The doors of a containerized substation are locked by upright rods that turn in bearings on the leaf. This part holds one end of a rod in its half bearing.

- Rod: 26.9 mm in diameter, axis 36 mm in front of the leaf's face, turned by hand through up to 187°.
- Half bearing: 27.2 mm wide at the leaf and 26.2 mm at its top, 60 mm long, centred under the rod and standing 29 mm off the leaf. It must be kept from shifting sideways.
- Leaf: a flat hollow rail, 150 mm high with a 3 mm wall. At half height it has two 6.5 mm holes, 36 mm either side of the rod.
- A collar on the rod, 34 mm in diameter, begins 68.5 mm from the rail's half height. The rod hangs by its upper collar, and must have little end play.
- The door's rubber seal, 5 mm thick, is glued across the rail's face and passes under the rod. It begins 59 mm from the rail's half height, on the collar's side.
- A hand on the lever can pull the rod outward with 200 N.
- Outdoors, −25 to +50 °C, rain.
- 960 a year.

The bracket has to keep the rod in, steady the half bearing and stop the rod's collar, so one long strap over the rod does all three.

It is 3 mm S235. The round back is pressed in a tool, which 960 a year can repay, and the blank is laser cut. Zinc plating protects it outdoors.

- The inside is 27.4 wide. That leaves 0.25 all round the rod, and 0.3 to 0.6 between the straight legs and the tapered half bearing, which can hardly shift.
- The straight legs and the round back are 135 long, which puts their end face 67.5 from the rail's half height, 1 short of the collar. The upper bracket carries the rod's weight there.
- Two feet, 96 over both and 115 long, take one 6 mm rivet each.

If one bracket takes the whole 200 N, each foot bends with 100 × (36 − 15.2) = 2,080 N mm. Even if only a third of the feet's length works, 38 × 3² / 6 = 57 mm³, that is about 36 MPa, far below the 235 at which the steel yields.

Feet as long as the back would run 67.5 − 59 = 8.5 into the door's seal and could not lie flat on the rail. So the feet and their bends are cut back by 10 at each end, which clears the seal by 1.5. The notches reach 10 from the leaf, 1 past the bends, so that the bends don't tear at their ends. Beyond the feet, the legs pass over the 5 mm seal with 5 to spare.

The part in FreeCAD (millimetres):

```python
"""Rod bracket."""

import math

import FreeCAD as App
import Part
from FreeCAD import Vector

FRONT = Vector(0, -1, 0)
UP = Vector(0, 0, 1)


def row(count, pitch, middle=0):
    return [middle + (i - (count - 1) / 2) * pitch for i in range(count)]


ROD_D = 26.9
ROD_OFF = 36
STRAP_W = 96
STRAP_T = 3
STRAP_RIVETS = 72
RIVET_HOLE = 6.1
STRAP_H = 135
FOOT_H = 115  # the feet and their bends end short of the door's seal
NOTCH_D = 10  # from the leaf, 1 past the bends
STRAP_PITCH = 95
STRAP_ROWS = {"LV": 2, "Bay": 1, "MV": 1}  # of rivets


def sheet_side(leg, top, radius):
    """One side of the folded sheet, from the left flange round the rod to the right flange."""
    x, y = leg + radius, top - radius
    mid = radius * math.sqrt(0.5)
    points = [
        Vector(-STRAP_W / 2, top, 0),
        Vector(-x, top, 0),
        Vector(-leg, y, 0),
        Vector(-leg, -ROD_OFF, 0),
        Vector(leg, -ROD_OFF, 0),
        Vector(leg, y, 0),
        Vector(x, top, 0),
        Vector(STRAP_W / 2, top, 0),
    ]
    return [
        Part.LineSegment(points[0], points[1]).toShape(),
        Part.Arc(points[1], Vector(-x + mid, y + mid, 0), points[2]).toShape(),
        Part.LineSegment(points[2], points[3]).toShape(),
        Part.Arc(points[3], Vector(0, -ROD_OFF - leg, 0), points[4]).toShape(),
        Part.LineSegment(points[4], points[5]).toShape(),
        Part.Arc(points[5], Vector(x - mid, y + mid, 0), points[6]).toShape(),
        Part.LineSegment(points[6], points[7]).toShape(),
    ]


def pressed_strap(high):
    bore = ROD_D / 2 + 0.25
    inner = sheet_side(bore, 0, 3 * STRAP_T)
    outer = sheet_side(bore + STRAP_T, -STRAP_T, 2 * STRAP_T)
    left, right = [
        Part.LineSegment(Vector(x, 0, 0), Vector(x, -STRAP_T, 0)).toShape()
        for x in (-STRAP_W / 2, STRAP_W / 2)
    ]
    section = Part.Face(Part.Wire(inner + [right] + outer[::-1] + [left]))
    section.translate(UP * (-high / 2))
    return section.extrude(UP * high)


def strap_rivets(rows):
    return [Vector(x, 0, z) for x in row(2, STRAP_RIVETS) for z in row(rows, STRAP_PITCH)]


high = STRAP_H
rows = STRAP_ROWS["Bay"]

p = pressed_strap(high)
for z in (-high / 2 - 1, FOOT_H / 2):  # notches over the seal
    corner = Vector(-STRAP_W / 2 - 1, -NOTCH_D, z)
    p = p.cut(Part.makeBox(STRAP_W + 2, NOTCH_D + 1, (high - FOOT_H) / 2 + 1, corner))
corners = [
    e for e in p.Edges
    if abs(abs(e.CenterOfMass.x) - STRAP_W / 2) < 1e-4 and abs(abs(e.CenterOfMass.z) - FOOT_H / 2) < 1e-4
]
p = p.makeFillet(8, corners)
for at in strap_rivets(rows):
    p = p.cut(Part.makeCylinder(RIVET_HOLE / 2, STRAP_T + 2, at - FRONT, FRONT))

result = p
Part.show(result)
```
